Round the front of our white reception robot, between the bumper and the scanner's slot, runs a band of trim. It covers the front half only; the rear body shell meets it at the sides, on the plane y = 0, with a radius of about 278.

From the floor at the robot's centre: the bumper below ends at z = 109 with a radius of 278, and slides back under the band by up to 3 mm; after 1 mm its switches stop the drives. The slot's floor is a flat liner of radius 265.5 with its top at z = 170, and the band should finish flush with it. The deck edge inside, radius 258, lies at z = 165 to 168. Four blocks bonded to the inner face carry the band; they will be shaped to fit it. Two 16 mm ultrasonic sensors in 18 mm rubber sleeves look out at x = ±20, z = 135. Shoes and trolleys will knock it. 200 a year.

The band is a half ring with an inward lip, all in one 3 mm wall, and that suits vacuum-formed ABS. I form it as a full round pan and cut it in two, so 200 bands take only 100 formings.

Its outside tapers from a radius of 279.5 at the bottom to 276.5 at the top. That slope of about 3° lets the pan leave its tool, and the lower edge just covers the bumper's own wall. It starts at z = 110, 1 mm above the bumper, which can slide freely. But a bare bumper stands 1.5 mm behind that edge, so an upright wall or leg meets the band first and the switches never open. I therefore ask the bumper's designer for a firm rubber strip, 5 mm thick and 15 high, glued round the bumper's front, flush with its top edge. With it the bumper reaches a radius of 283. After the 1 mm that opens the switches it stands at 282 in front, 2.5 mm ahead of the band, and slid back by its full 3 mm it still stands at 280, ahead of the band's 279.5.

At the top the wall turns in with a 7 mm outer radius, friendly to shins and easy for the sheet to follow. The lip ends at a radius of 266, half a millimetre outside the liner and level with it at z = 170.

The ends stop 0.3 short of the middle plane, as half of a 0.6 mm seam. The two sensor holes are 18 mm, drilled square to the sloping wall in a jig. Then it is painted.

CAD program (OpenSCAD, mm):

```openscad
// Base ring.

$fn = 96;
RING_FN = 360;
EPS = 0.01;

WALL = 3;
SEAM = 0.6;
RING_Z = 110;
SLOT_Z = 170;
// the bumper's rubber strip reaches 283, and 280 when slid back
RING_R = 279.5;
RING_TOP_R = 276.5;
RING_ROUND = 7;
RING_LIP_R = 266;
SONAR_X = 20;
SONAR_Z = 135;
SLEEVE_D = 18;
RING_SLOPE = (RING_R - RING_TOP_R) / (SLOT_Z - RING_Z);
JIG_REACH = [-9, 6];
FAR = 400;

module ring_profile(inset, bottom) {
    lean = atan(RING_SLOPE);
    r = RING_ROUND - inset;
    top = SLOT_Z - inset;
    top_r = RING_TOP_R - inset + inset * RING_SLOPE;
    round_x = top_r + r * RING_SLOPE - r / cos(lean);
    steps = 24;
    polygon(concat(
        [[0, bottom], [RING_R - inset + (RING_Z - bottom) * RING_SLOPE, bottom]],
        [for (i = [0:steps])
            let (a = lean + (90 - lean) * i / steps)
            [round_x + r * cos(a), top - r + r * sin(a)]],
        [[0, top]]
    ));
}

module ring() {
    rotate_extrude($fn = RING_FN)
        difference() {
            ring_profile(0, RING_Z);
            ring_profile(WALL, RING_Z - EPS);
            translate([-EPS, RING_Z - EPS])
                square([RING_LIP_R + EPS, SLOT_Z - RING_Z + 2 * EPS]);
        }
}

// Sleeve holes, square to the sloping wall
module sonar_holes() {
    for (side = [1, -1])
        rotate([0, 0, side * asin(SONAR_X / RING_R)])
            translate([0, (SONAR_Z - RING_Z) * RING_SLOPE - RING_R, SONAR_Z])
                rotate([90 - atan(RING_SLOPE), 0, 0])
                    translate([0, 0, JIG_REACH[0]])
                        cylinder(d = SLEEVE_D, h = JIG_REACH[1] - JIG_REACH[0]);
}

difference() {
    ring();
    translate([-FAR, -SEAM / 2, 0])
        cube([2 * FAR, FAR + SEAM / 2, FAR]);
    sonar_holes();
}
```
